We need the short strut that joins a glass lifter's tilt sleeve to its lifting arm. Datum is the tilt axis; the strut's centreline leaves it at 47 degrees to the lifting arm.

- Tilt sleeve: 42 mm outside, across the strut, welded on.
- Lifting arm: a 55 mm wide end face, 57.5 mm tall, centred 140 mm up the line and tilted 30 degrees from square.
- Latch shaft: 14 mm, parallel to the tilt axis, 110 mm up, in bushes of 18 mm outside diameter with 2 mm flanges. The hooks' inner faces run 32.5 mm each side of the middle.
- Latch stop: a 12 mm pin in the left side, 86 mm up.
- Spring anchor: an M5 screw in the right side, 55 mm up and 14 mm off the line, away from the lifting arm.

Bending reaches 0.7 kN·m. It is plated after welding. 150 a year.

A rectangular tube, 60 x 50 x 4 mm in S355, suits the neighbours on both axes. Its inside height is 42 mm, the same as the sleeve, so the upper and lower walls run on over the sleeve while the side walls are milled to a half-round saddle. That gives the weld a long path. The 60 mm width leaves 0.5 mm between each bush flange and its hook.

The far end is sawn at 30 degrees, which makes the face 57.7 mm tall to meet the lifting arm. The latch bushes' holes lie at mid-height of the side walls, where bending stress is lowest. With a section modulus near 11,200 mm³, 0.7 kN·m gives about 62 MPa.

The bush seats are reamed in line after welding, since the heat would pull them out of true. A notch 18 mm wide in the outer wall at the sleeve lets the plating bath drain.

The part in CadQuery (millimetres):

```python
"""Arm foot."""

from math import cos, radians, sin, tan
import cadquery as cq

WELD_PLAY = 0.3  # across a cut hole into which a piece is welded
TILT_Z = 90
SLEEVE_D = 42
FOOT_W, FOOT_H, FOOT_ANGLE, FOOT_MITRE, LIFT_WALL, LIFT_R = 60, 50, 47, 30, 4, 7
DRAIN_W, DRAIN_L = 18, 18
LIFT_TOP = 220
FOOT_TOP_L = (LIFT_TOP - TILT_Z - FOOT_H / 2 * cos(radians(FOOT_ANGLE))) / sin(radians(FOOT_ANGLE))
FOOT_L = FOOT_TOP_L - FOOT_H / 2 * tan(radians(FOOT_MITRE))
LATCH_AT = 110
STOP_D = 12
LATCH_STOP_AT = 24
LATCH_BUSH_D = 18
ANCHOR_AT = 55
ANCHOR_UP = 14


def rounded_bar(w, h, r, length):
    return cq.Workplane("YZ").rect(w, h).extrude(length).edges("|X").fillet(r)


def box_section(w, h, wall, r, length):
    return rounded_bar(w, h, r, length).cut(rounded_bar(w - 2 * wall, h - 2 * wall, r - wall, length))


def rod(d, x, z, y0, y1):
    """A rod along y."""
    return cq.Workplane("XZ", origin=(x, y0, z)).circle(d / 2).extrude(y0 - y1)


MITRE_RUN = FOOT_H * tan(radians(FOOT_MITRE))
mitre = (
    cq.Workplane("XZ")
    .polyline([
        (FOOT_L - MITRE_RUN, -FOOT_H),
        (2 * FOOT_L, -FOOT_H),
        (2 * FOOT_L, FOOT_H),
        (FOOT_L + MITRE_RUN, FOOT_H),
    ])
    .close()
    .extrude(FOOT_W, both=True)
)

# drains the plating bath
drain = cq.Workplane("XY").slot2D(2 * DRAIN_L, DRAIN_W).extrude(FOOT_H)

foot = (
    box_section(FOOT_W, FOOT_H, LIFT_WALL, LIFT_R, FOOT_L + FOOT_H)
    .cut(mitre)
    .cut(rod(SLEEVE_D, 0, 0, -FOOT_W, FOOT_W))
    .cut(drain)
    .cut(rod(LATCH_BUSH_D, LATCH_AT, 0, -FOOT_W, FOOT_W))
    .cut(rod(STOP_D + WELD_PLAY, LATCH_AT - LATCH_STOP_AT, 0, 0, FOOT_W))
    .cut(rod(5, ANCHOR_AT, ANCHOR_UP, -FOOT_W, 0))  # M5
)

result = foot
```
